A tow tractor's rear axle has two 60 mm tubes, each bolted to the gearcase at one end and to a wheel hub's housing at the other. One flange, welded to the tube, should serve all four joints: 600 a year.

Take the joint face as datum. The gearcase has an 80.02 mm bore, in which the flange must hold a bearing's shim 5.75 mm deep, and six tapped M10 holes on a 102 mm circle. The hub housing has an 80 mm bore 6.5 mm deep and six 11 mm holes on the same circle, with the screws coming from its side. There a 52 mm bearing nut reaches 4.3 mm into the flange. The joints keep oil in and carry up to 0.9 kN·m of bending and 910 N·m of twist.

The two joints want opposite holes: clearance at the gearcase, thread at the hub. Six of each, alternating every 30° on the 102 mm circle, let one piece do both.

It is turned from S355 hollow bar, which welds to the tube. A 79.9 mm spigot, 5.75 mm long, centres both joints and presses on the shim. The 55 mm bore passes the nut with 1.5 mm all round. On the back, a 60.4 mm socket 4 mm deep places the tube.

The disc is 124 mm across and 12 mm thick. Screw heads 16 mm wide stay 13 mm from the tube, which leaves room for the weld. Bending loads the worst screw with 4 × 900 / (6 × 0.102) = 5.9 kN. The twist needs about 20 kN of preload in each, at a friction of 0.15.

Welding distorts, so spigot, face and holes are finished afterwards, in line on the tube.

The model, in FreeCAD:

```python
"""Axle flange."""

import math
import FreeCAD as App
import Part
from FreeCAD import Vector


def polar(r, angle):
    return r * math.cos(math.radians(angle)), r * math.sin(math.radians(angle))


def circle_of(d, count, first=0):
    return [polar(d / 2, first + 360 * k / count) for k in range(count)]


CLEAR = {3: 3.4, 4: 4.5, 5: 5.5, 6: 6.6, 8: 9, 10: 11, 12: 13.5, 16: 17.5}
T30208 = (40, 80, 19.75, 18, 16, 9.4, 17, 13.86, 11.99, -131, 144.35)
CASE_IN = 60
CASE_OUT = 86
FLANGE_PCD = 102
TUBE_SCREWS, FLANGE_BOLTS = circle_of(FLANGE_PCD, 6), circle_of(FLANGE_PCD, 6, 30)  # clearance and tapped holes in turn
FLANGE_T = 12
TUBE_D = 60
SHIM = 0.5  # chosen to preload the differential's bearings
AXLE_FLANGE = (CASE_IN + T30208[2] + SHIM - CASE_OUT, [(79.9, 0), (124, FLANGE_T)], [(66, -3), (55, FLANGE_T - 4), (TUBE_D + 0.4, FLANGE_T)], 0.5)


def section_of(steps):
    """Half section (r, z) of a turned piece: start, (diameter, end) outside and inside, chamfer."""
    start, outside, inside, edge = steps
    line = []
    for chain, way in ((outside, 1), (inside, -1)):
        side = []
        z0 = start
        for d, z in chain:
            side += [Vector(d / 2, 0, z0), Vector(d / 2, 0, z)]
            z0 = z
        line += side[::way]
    points = []
    for a, b, c in zip(line[-1:] + line, line, line[1:] + line[:1]):
        u, v = (b - a).normalize(), (c - b).normalize()
        convex = u.cross(v).y < 0
        points += [b - u * edge, b + v * edge] if convex else [b]
    return points


def spun(points):
    """The solid that a half section (r, z) sweeps about z."""
    face = Part.Face(Part.makePolygon(points + points[:1]))
    return face.revolve(Vector(0, 0, 0), Vector(0, 0, 1), 360)


flange = spun(section_of(AXLE_FLANGE))
holes = [Part.makeCylinder(CLEAR[10] / 2, FLANGE_T + 2, Vector(x, y, -1)) for x, y in TUBE_SCREWS]
holes += [Part.makeCylinder(5, FLANGE_T + 2, Vector(x, y, -1)) for x, y in FLANGE_BOLTS]

result = flange.cut(holes)
Part.show(result)
```
